A plastering blade shakes on rubber so that its carriage does not. At each end the rubber bush needs a housing in the blade's end plate.

- Bush: steel-sleeved rubber, 32 mm outside and 16 mm long, its outer sleeve 14 mm long and 1 mm back from each end, pressed in from the outer side of the end plate and held by the fit alone.
- End plate: stainless steel, 4.76 mm thick. Its hole is cut to suit this part, which is joined to it for good.
- Inward of the plate's outer face there are 16.3 mm before the pivot's flange; nothing may stand out past that face.
- Load: about 830 N across the bush, with constant vibration.
- Mortar and wash water.
- 400 needed a year.

The end plate is less than a third of the bush's length, so a plain hole would hold it poorly. A ring gives the outer sleeve a seat over its full 14 mm. It fits the 16.3 mm there is, and most of it stands inward of the plate.

I rough-bore it to 31 mm from thick stainless 304 tube, 38.1 mm outside, then part and face it. The outside stays as drawn, since it only sits in a cut hole and is welded there, on the plate's inner side, so that no bead stands out past the outer face. Welding can pull so thin a ring out of true by a tenth of a millimetre or more, which is more than the whole press, so the bore is finished to size only after the ring is welded into the end plate. Stainless suits both the plate and the wet.

The bore is 31.92 mm, 0.08 mm under the bush, and that press is all that holds it. The wall comes to 3.1 mm, stiff enough to grip and thick enough to weld. One end of the bore opens by 1 mm over the last 0.5 mm, so the bush starts straight; that end faces outward.

The load spreads over 32 x 14 mm, about 1.9 MPa.

The part in FreeCAD (millimetres):

```python
"""Pivot boss."""

import FreeCAD as App
import Part
from FreeCAD import Vector

PRESS = 0.08
ISOLATOR_D = 32
ISOLATOR_L = 16
PIVOT_BOSS_D = 38.1


def turned(profile):
    """Revolves (diameter, z) points about Z."""
    points = [Vector(d / 2, 0, z) for d, z in profile]
    face = Part.Face(Part.makePolygon(points + points[:1]))
    return face.revolve(Vector(0, 0, 0), Vector(0, 0, 1), 360)


bore = ISOLATOR_D - PRESS
result = turned([(bore, 0), (PIVOT_BOSS_D, 0), (PIVOT_BOSS_D, ISOLATOR_L), (bore + 1, ISOLATOR_L), (bore, ISOLATOR_L - 0.5)])
Part.show(result)
```
